Please design the lid of a 454 g combat robot, 120 a year. Datum: centreline x 0, front wall's face y 0, rear positive. Four screws from below hold it by its glued panels; with them out, it lifts off by hand.

Around it stand 3 mm walls, outer faces at y 0, y 113 and x ±91. Side wall notches: y 21 (20.4 long), 45.5, 63.5, 81.5, 99.5 (8.4 long). Wall tabs, 10 wide: front x ±15; rear x 0, ±20, ±44, ±63.5, ±83.

At x ±28.5, 3 mm panels enter it: loose 10 mm fingers at y 30.5, 50.5, 70.5; glued ones at 10.5 and 90.5, and from 105.5 to 113.

It also carries glued skid keys, 34 x 3, at (±47.5, -20.5), which rest on the weapon's housing below. Between them the weapon needs |x| < 40 open. Tyres 65 in diameter and 25 wide stand through it at x ±69.5, y 67. A warm board lies below |x| < 23, y 31 to 99. An opponent (4.5 N) may climb on. Limit: 26 g.

The lid is one flat outline with many slots, so I cut it by laser from 3 mm MDF.

Slots for loose tabs are 0.4 mm larger than the tabs, and glued ones 0.2 mm. The edges also stand 0.2 mm off the walls, so the lid lifts without binding.

Two arms, 12 mm wide and 16 mm at the tip, run forward to y -46.5 and carry the keys. The key's slot leaves 4.9 mm of sheet inboard and 3.9 mm outboard. The arms start at x 41, clear of the weapon.

The wheel windows are 30 x 69 mm, which leaves 2.5 mm beside each tyre. Six slots of 50 x 10 mm let the board's heat out. The weakest strip, 5.5 mm wide beside each wheel window, sees 4.5 × 69 / 4 / 8.25 = 9 MPa from an opponent, which MDF bears.

Grille and long windows together save nearly 12 g. The plate comes to about 23 g; without them it would be near 35 g.

CAD program (FreeCAD, mm):

```python
"""Top plate."""

import math

import FreeCAD as App
import Part
from FreeCAD import Vector

T = 3  # MDF
PLAY = 0.2  # of a glued tab in its notch
SLIDE = 0.4  # of a tab that is lifted out by hand
FINGER = 10
CORNER = 4  # radius in windows
TRACK = 139
WIDTH = 182
LENGTH = 113
DECK_X = WIDTH / 2 - T  # inner face of the side walls
SIDE_FINGER = 8
TOP_FINGERS = [(21, 2 * FINGER), *[(45.5 + 18 * k, SIDE_FINGER) for k in range(4)]]  # y, length
REAR_TABS = [0, -20, 20, -44, 44, -63.5, 63.5]
REAR_CORNER_TABS = [-83, 83]
FRONT_TABS = [-15, 15]
RAIL_X = 28.5
RAIL_TABS = [10.5 + 2 * FINGER * k for k in range(5)]
RAIL_LAST_TAB = 7.5
POST_Y, RAIL_FINGERS = RAIL_TABS[::4], RAIL_TABS[1:4]  # the first and last finger are glued, the others loose
RELIEF_X, RELIEF_Y = 30, 4  # notch at the root of an arm
ARM_X = (41, 53)
ARM_TIP_Y = -46.5
ARM_HEAD_X, ARM_HEAD_Y = 57, -37
BROW_Y = -1.5
EAR_X, EAR_Y = 82, -6
WHEEL_WINDOW = (30, 69)
WHEEL_WINDOW_Y = 68
LONG_WINDOW = [(35, 23), (42, 23), (49, 30), (49, 105), (35, 105)]
FRONT_WINDOW = [(46, 9.5), (84, 9.5), (84, 24.5), (55, 24.5), (46, 15.5)]
GRILLE_SLOT = (50, 10)
GRILLE_Y, GRILLE_PITCH, GRILLE_SLOTS = 15, 17.3, 6
KEY_X, KEY_Y = 47.5, -20.5  # skid keys
KEY_TANG = 34
SIDES = (-1, 1)  # right, left


def both(x, y):
    return [(side * x, y) for side in SIDES]


def mirrored(half):
    return [*half, *[(-x, y) for x, y in reversed(half)]]


def slab(points, round_corners):
    """A polygon of the plate's thickness, with the radius at some of its corners."""
    corners = []  # start, middle and end of each arc
    for i, point in enumerate(points):
        p = Vector(*point, 0)
        if point not in round_corners:
            corners.append((p, None, p))
            continue
        back = (Vector(*points[i - 1], 0) - p).normalize()
        ahead = (Vector(*points[(i + 1) % len(points)], 0) - p).normalize()
        half_angle = back.getAngle(ahead) / 2
        reach = CORNER / math.tan(half_angle)
        middle = p + (back + ahead).normalize() * (CORNER / math.sin(half_angle) - CORNER)
        corners.append((p + back * reach, middle, p + ahead * reach))
    edges = []
    for (start, middle, end), following in zip(corners, corners[1:] + corners[:1]):
        if middle is not None:
            edges.append(Part.Arc(start, middle, end).toShape())
        edges.append(Part.LineSegment(end, following[0]).toShape())
    return Part.Face(Part.Wire(edges)).extrude(Vector(0, 0, T))


def blocks(places, width, length):
    return [Part.makeBox(width, length, T, Vector(x - width / 2, y - length / 2, 0)) for x, y in places]


def rounded_blocks(places, width, length):
    x, y = width / 2, length / 2
    corners = [(-x, -y), (x, -y), (x, y), (-x, y)]
    block = slab(corners, corners)
    return [block.translated(Vector(*place, 0)) for place in places]


def window_pair(corners):
    window = slab(corners, corners)
    return [window, window.mirror(Vector(0, 0, 0), Vector(1, 0, 0))]


def deck(fingers, rear_tabs, play, ease=0):
    """The plate's outline with its arms, ears and fingers, and the windows at the wheels and in front. Its edges stand off the walls by the ease."""
    relief, tip, head = (ARM_X[0], RELIEF_Y), (ARM_X[0], ARM_TIP_Y), (ARM_HEAD_X, ARM_TIP_Y)
    armpit, ear, ear_tip = (ARM_X[1], BROW_Y), (EAR_X, EAR_Y), (WIDTH / 2, EAR_Y)
    cheek, neck = (ARM_HEAD_X, ARM_HEAD_Y - 1), (ARM_X[1], ARM_HEAD_Y + 3)
    half = [(RELIEF_X, 0), (RELIEF_X, RELIEF_Y), relief, tip, head, cheek, neck, armpit, (EAR_X, BROW_Y), ear, ear_tip,
            (WIDTH / 2, -ease), (DECK_X - ease, -ease), (DECK_X - ease, LENGTH)]
    plate = slab(mirrored(half), mirrored([relief, tip, head, cheek, neck, armpit, ear, ear_tip]))
    plate = plate.multiFuse([block for y, length in fingers for block in blocks(both(DECK_X, y), 2 * T, length)])
    plate = plate.removeSplitter()

    tabs = [(x, LENGTH) for x in rear_tabs] + [(x, 0) for x in FRONT_TABS]
    openings = blocks(tabs, FINGER + play, 2 * (T + ease))
    openings += rounded_blocks(both(TRACK / 2, WHEEL_WINDOW_Y), *WHEEL_WINDOW)
    openings += window_pair(FRONT_WINDOW)
    openings += blocks([place for y in RAIL_FINGERS for place in both(RAIL_X, y)], T + SLIDE, FINGER + SLIDE)
    openings += blocks(both(KEY_X, KEY_Y), T + PLAY, KEY_TANG + PLAY)
    return plate.cut(openings)


plate = deck(TOP_FINGERS, REAR_TABS + REAR_CORNER_TABS, SLIDE, SLIDE / 2)
openings = window_pair(LONG_WINDOW)
openings += rounded_blocks([(0, GRILLE_Y + GRILLE_PITCH * k) for k in range(GRILLE_SLOTS)], *GRILLE_SLOT)
openings += blocks([place for y in POST_Y for place in both(RAIL_X, y)], T + PLAY, FINGER + PLAY)
openings += blocks(both(RAIL_X, LENGTH), T + PLAY, 2 * RAIL_LAST_TAB + PLAY)

result = plate.cut(openings).removeSplitter()
Part.show(result)
```
